Behind a robot's column, cables rise from the pedestal to a conduit bracket. This part encloses them at the back, at both sides and below.

Heights are from the bench; depths are measured backward from the column's axis.

- Two ribs on the column have outer faces 63.6 mm apart, free from depth 56.5 mm to the ribs' ends at 76 mm. Each has an M4 thread at depth 64, height 270.
- The bracket's top is at height 339.5. Its rear tab has its outer face at depth 133.8 and M4 nuts 25 mm either side of the middle, at height 329.
- The pedestal's top is at height 219 and ends at depth 111. The cover must close down to it without resting on it.
- Fitters remove the cover backward, with the cables in place.
- It is earthed through its screws. 400 a year.

Everything can be closed by one sheet with three bends, which comes off backward in one piece. It is 1.2 mm DC01, laser cut, bent and painted.

- **Sides:** bent by 90° with a 1.2 mm inside radius, they stand 63.6 mm apart inside and lie on the ribs. They end at depth 57, which leaves 0.5 mm to the end of the free faces.
- **Bottom:** the bracket reaches 23 mm further back than the pedestal. A flap 32 mm long therefore slopes inward at 45° to the pedestal's rear edge. The side walls follow that slope and stop 1 mm above the pedestal.
- **Screws:** two 4.5 mm holes at the back meet the bracket's nuts, one in each side meets a rib.
- **Earth:** paint would insulate the cover from its screws. Each screw therefore has an M4 toothed washer, 8 mm across, under its head, and a land of 10 mm round each hole is masked from the paint on the outside.

The part in FreeCAD (millimetres):

```python
"""Box cover. x runs across and y up, from height 245; z points backward, from the back's inner face at depth 133.8.

The constants keep heights from the bench, and depths from the column's axis as negative numbers.
"""

import math
import FreeCAD as App
import Part
from FreeCAD import Vector

CLEAR = {3: 3.4, 4: 4.5, 5: 5.5, 6: 6.6, 8: 9}
PAD_TOP = 220
COLUMN_TOP = 337.5
RIB_OUT = 31.8
BOX_T, BOX_BACK, BOX_FRONT, BOX_KNEE, BOX_SLOPE = 1.2, -135, -57, 244, 45
BRACKET_T = 2
BOX_TOP = COLUMN_TOP + BRACKET_T


def polygon(points, t):
    corners = [Vector(x, y, 0) for x, y in points]
    return Part.Face(Part.makePolygon(corners + corners[:1])).extrude(Vector(0, 0, t))


def flange(a, b, angle, radius, outline, t):
    """A flange folded down on the edge from a to b of a sheet that lies to its left. Its outline has x outward from the bend and y along the edge."""
    length = math.dist(a, b)
    centre, axis = Vector(0, 0, -radius), Vector(0, 1, 0)
    section = Part.makePolygon([Vector(0, 0, 0), Vector(0, length, 0), Vector(0, length, t), Vector(0, 0, t), Vector(0, 0, 0)])
    bend = Part.Face(section).revolve(centre, axis, angle)
    folded = bend.fuse(outline.rotated(centre, axis, angle))
    turn = math.degrees(math.atan2(b[1] - a[1], b[0] - a[0])) - 90
    edge = App.Placement(Vector(a[0], a[1], 0), App.Rotation(Vector(0, 0, 1), turn))
    return folded.transformed(edge.toMatrix())


def tab(a, b, angle, radius, reach, t, corner=3):
    """A plain flange with round corners."""
    outline = Part.makeBox(reach, math.dist(a, b), t)
    corners = [e for e in outline.Edges if abs(e.CenterOfMass.x - reach) < 1e-6 and abs(e.Length - t) < 1e-6]
    return flange(a, b, angle, radius, outline.makeFillet(corner, corners), t)


def pierced(outline, spots, d, t):
    for x, y in spots:
        outline = outline.cut(Part.makeCylinder(d / 2, t + 2, Vector(x, y, -1)))
    return outline


BOX_SIDE_SCREW, BOX_BACK_SCREW = (-64, 270), (25, 329)

BOX_H, BOX_HALF = BOX_TOP - BOX_KNEE - 1, RIB_OUT - BOX_T  # the flat of the box's back; y = 0 is its lower edge


def box_blank():
    spots = [(side * BOX_BACK_SCREW[0], BOX_H + BOX_BACK_SCREW[1] - BOX_TOP) for side in (1, -1)]
    return pierced(Part.makeBox(2 * BOX_HALF, BOX_H, BOX_T, Vector(-BOX_HALF, 0, 0)), spots, CLEAR[4], BOX_T)


def box_flanges():
    root, drop = BOX_BACK + 2 * BOX_T, BOX_TOP - BOX_H - PAD_TOP
    reach = BOX_FRONT - root
    outline = [(0, 0), (drop - 1, -drop), (reach, -drop), (reach, BOX_H), (0, BOX_H)]
    screw = (BOX_SIDE_SCREW[0] - root, BOX_H + BOX_SIDE_SCREW[1] - BOX_TOP)
    right = pierced(polygon(outline, BOX_T), [screw], CLEAR[4], BOX_T)
    left = pierced(polygon([(x, BOX_H - y) for x, y in outline], BOX_T), [(screw[0], BOX_H - screw[1])], CLEAR[4], BOX_T)
    return [tab((-BOX_HALF + 0.5, 0), (BOX_HALF - 0.5, 0), BOX_SLOPE, BOX_T, 32, BOX_T, 1),
            flange((BOX_HALF, 0), (BOX_HALF, BOX_H), 90, BOX_T, right, BOX_T),
            flange((-BOX_HALF, BOX_H), (-BOX_HALF, 0), 90, BOX_T, left, BOX_T)]


result = box_blank().multiFuse(box_flanges()).removeSplitter()
Part.show(result)
```
